The last pipe of a chiller's suction line runs from a fixed accumulator to a compressor that rocks on rubber mounts. Sizes in mm: x from the cabinet's middle, y from its front, z from the floor.

- Accumulator outlet: opens downward at x = -65, y = 256; socket bottom at z = 362.
- Compressor inlet: opens upward at x = 33, y = 300; socket bottom at z = 293.
- Sockets: 15.98 bore, 8 deep.
- The compressor moves by up to 1 mm in any direction, at 48 Hz. The pipe must not crack.
- R134a vapour, 21 g/s at about 18 kg/m³, carries oil back to the compressor. It must take the oil up any rise.
- Room: the body of the fan's motor ends at y = 213 and the pump's motor begins at y = 268. A rail on the floor reaches z = 78. Foam 9 thick goes round the pipe.
- At standstill the pressure may reach 10 bar.
- 300 a year.

Length is what protects this pipe. The sockets are 128 mm apart, and a direct link of that length would see 3 × 117,000 × 15.88 × 1 / 128² = 340 MPa when the compressor moves by 1 mm. Soft copper can't take that.

So the pipe makes a detour of about 790 mm. It slants down to z = 115, crosses to x = 33, rises to z = 380 and turns over into the compressor's inlet. I estimate 35 MPa or less for each mm of movement, to be tested. The low run and the riser lie at y = 236, between the fan's and the pump's motors, and the foam clears the rail by 20 mm.

The riser is why I don't choose a wider tube. Soft copper of 15.88 x 1 mm has a bore of 151 mm², so the vapour rises at 0.021 / (18 × 0.000151) = 7.7 m/s and takes the oil with it.

All bends have a radius of 32 mm. The two at the top follow each other directly, as a U whose legs are 64 mm apart, centre to centre. The ends are torch brazed.

The model, in build123d:

```python
"""Suction loop."""

import math
from collections import namedtuple
from build123d import *

X, Y, Z = Vector(1, 0, 0), Vector(0, 1, 0), Vector(0, 0, 1)
CUT = Mode.SUBTRACT
SIDES = (-1, 1)
BOTTOM = 60
BASE_SHEET = 2
FLOOR = BOTTOM + BASE_SHEET
COMPRESSOR_X = 143
COMPRESSOR_Y = 335
COMPRESSOR_FEET = (122, 203)
RAIL_Y = [COMPRESSOR_Y + side * COMPRESSOR_FEET[1] / 2 for side in SIDES]
RAIL_HEIGHT = 16
RAIL_TOP = FLOOR + RAIL_HEIGHT
MOUNT_SEAT = 15
COMPRESSOR_AT = Vector(COMPRESSOR_X, COMPRESSOR_Y, RAIL_TOP + MOUNT_SEAT)
SUCTION_STUB = Vector(-110, -35, 200)
Tube = namedtuple("Tube", "d wall radius")
TUBE_58 = Tube(15.88, 1, 32)
ACCUMULATOR_OUT = 130
PLATE_PORTS = (48, 250)
EVAPORATOR_AT = Vector(6, RAIL_Y[1] + PLATE_PORTS[0] / 2, 367)
PLATE_SHEET = 0.4
CHANNEL = 2
PLATES = 17
COVER_SHEET = 3
PLATE_PITCH = CHANNEL + PLATE_SHEET
PACK = 2 * COVER_SHEET + PLATES * PLATE_PITCH
STUB_STOP = 4


def frame(at, axis, across=None):
    """A place whose z points along axis, and its x along across."""
    return Plane(origin=at, x_dir=across, z_dir=axis).location


EVAPORATOR = frame(EVAPORATOR_AT, X, Y)
GAS_STUBS = [EVAPORATOR * Pos(PLATE_PORTS[0] / 2, side * PLATE_PORTS[1] / 2, PACK) for side in SIDES]
EVAPORATOR_IN, EVAPORATOR_OUT = [stub.position + X * STUB_STOP for stub in GAS_STUBS]


def run(start, *moves):
    """The corners of a pipe: each move names the coordinates that change."""
    points = [Vector(start)]
    for move in moves:
        points.append(Vector(*(move.get(name, value) for name, value in zip("xyz", points[-1]))))
    return points


SUCTION_END = COMPRESSOR_AT + SUCTION_STUB
ACCUMULATOR_AT = Vector(-65, 256, EVAPORATOR_OUT.Z)
SUCTION_LOOP = run(ACCUMULATOR_AT - Z * ACCUMULATOR_OUT, dict(z=300), dict(x=-150, y=SUCTION_END.Y - 2 * TUBE_58.radius, z=115), dict(x=SUCTION_END.X),
                   dict(z=380), dict(y=SUCTION_END.Y), dict(z=SUCTION_END.Z))  # at 8 m/s, the gas takes the oil up its riser


def rounded(points, radii):
    """The lines and arcs through points, with a radius for each corner between the ends."""
    points, edges = [Vector(p) for p in points], []
    last = points[0]
    for before, corner, after, radius in zip(points, points[1:], points[2:], radii):
        inward, onward = (corner - before).normalized(), (after - corner).normalized()
        half_turn = math.radians(inward.get_angle(onward)) / 2
        start, end = corner - inward * radius * math.tan(half_turn), corner + onward * radius * math.tan(half_turn)
        if (start - last).length > 1e-6:
            edges.append(Edge.make_line(last, start))
        if radius:
            edges.append(Edge.make_three_point_arc(start, corner + (onward - inward).normalized() * radius * (1 / math.cos(half_turn) - 1), end))
        last = end
    return [*edges, Edge.make_line(last, points[-1])]


def swept(points, d, radii, inside=0, mode=Mode.ADD):
    """A rod or tube round the corners in points."""
    with BuildSketch(Plane(points[0], z_dir=Vector(points[1]) - Vector(points[0]))) as section:
        Circle(d / 2)
        if inside:
            Circle(inside / 2, mode=CUT)
    sweep(section.sketch, Wire(rounded(points, radii)), mode=mode)


def bent_tube(points, tube, radii=None):
    """A tube that starts at the origin."""
    swept([p - points[0] for p in points], tube.d, radii or [tube.radius] * len(points), tube.d - 2 * tube.wall)


points = SUCTION_LOOP
tube = TUBE_58

with BuildPart() as part:
    bent_tube(points, tube)

result = part.part
```
